Sixteen of these hold the elevons of one drone in shape, which makes 960 a year. Sizes in mm from the hinge axis, measured rearward.

- The elevon's skin is one folded sheet, 0.8 thick. Its nose has an outside radius of 12 round the hinge axis; from there two flat flanks close at 6.7° each to the chord.
- A strip that closes the trailing edge begins 79 along the flanks.
- A carbon torque tube, 12 across, lies on the hinge axis and is threaded through all ribs after they are in the skin.
- Some ribs stand 0.3 beside a hinge bush of 14 outside diameter, and keep the elevon from sliding along its axis.
- The air load is about 0.4 N m a rib, passed between skin and tube.
- Bonded in place; the elevon swings, so mass behind the hinge is unwelcome.

At 960 a year with 0.4 N m each, the rib should be a flat piece that nests closely on a sheet. I cut it by laser from 2 mm birch plywood, which takes glue on its edges, and varnish the rest.

The outline is the inside of the skin less 0.15 mm for glue: a nose radius of 11.05 mm and two straight flanks of 72 mm. It stops 7 mm short of the trailing strip, where the section is only about 5 mm high and a longer tip would break in handling.

The tube's hole is 12.3 mm, so the tube slides through a row of ribs and still finds a thin glue line. It is also smaller than the 14 mm bush, so the rib's face can stop the bush endways.

A 10 mm hole 22 mm behind the axis takes out some mass. It leaves nearly 11 mm of wood to the tube's hole and over 3 mm to each flank.

The model, in CadQuery:

```python
"""Elevon rib."""

import math
import cadquery as cq

ELEVON_WALL = 0.8
RIB = 2
GLUE_PLAY = 0.3
ELEVON_R = 12
ELEVON_WEDGE = 6.7
TORQUE_TUBE = (12, 10)
BLOCK_TAIL = 72
WEDGE = math.radians(ELEVON_WEDGE)


def flank(depth, along, side=1):
    """A point on the elevon's flat flank, so far behind the nose radius."""
    r = ELEVON_R - depth
    return r * math.sin(WEDGE) + along * math.cos(WEDGE), side * (r * math.cos(WEDGE) - along * math.sin(WEDGE))


def elevon_section(depth, tail):
    """A round nose and two flanks, which run on through tail: pairs of depth and distance."""
    upper = [flank(depth, 0), *(flank(*point) for point in tail)]
    return (
        cq.Workplane("YZ")
        .polyline([*upper, *((y, -z) for y, z in upper[::-1])])
        .threePointArc((depth - ELEVON_R, 0), upper[0])
        .close()
    )


thick = RIB
hole_y = 22
hole_d = 10

depth = ELEVON_WALL + 0.15
result = (
    elevon_section(depth, [(depth, BLOCK_TAIL)])
    .moveTo(0, 0)
    .circle((TORQUE_TUBE[0] + GLUE_PLAY) / 2)
    .moveTo(hole_y, 0)
    .circle(hole_d / 2)
    .extrude(thick)
)
```
